Pivot pins of 40 mm diameter in a robot's levelling linkage are clamped at both ends by one M12 countersunk screw each, with about 40 kN, and this part passes that force on. At one end it bears on a casting around the pin's bore, in a recess 52 mm in diameter and 9 deep, and nothing may stand proud. At the other it presses on the inner ring of a 32008 taper roller bearing, inside a cap that leaves a space 60 in diameter and 10 deep. In both places the pin ends 0.5 mm short of the seat. One part should serve both ends; 2400 are needed a year.

The shallower recess decides the thickness: 9 mm lies flush in the casting and leaves 1 mm under the bearing's cap. At 50 mm diameter it enters the 52 recess freely and still overlaps the pin by 5 mm all round.

Under 40 kN the ring between 40 and 49 mm, inside the edge chamfer, has 629 mm² and presses the casting with 64 MPa. C45 bears that without hardening.

The countersink opens to 26.9 mm, so the M12 head sinks flush. It is 6.7 mm deep and leaves 2.3 mm of straight 13.5 mm hole. Since the part is round, with all its features on one axis, it is turned and parted off from bar, then blackened.

The part in CadQuery (millimetres):

```python
"""End washer."""

import cadquery as cq

CLEAR = 13.5                                      # ISO 273 medium
WASHER_D, WASHER_T = 50, 9
SUNK_HEAD = 26.9                                  # ISO 10642 M12

result = (
    cq.Workplane("XY")
    .circle(WASHER_D / 2)
    .extrude(-WASHER_T)
    .faces("|Z")
    .edges()
    .chamfer(0.5)
    .faces(">Z")
    .workplane(origin=(0, 0, 0))
    .cskHole(CLEAR, SUNK_HEAD, 90)
)
```
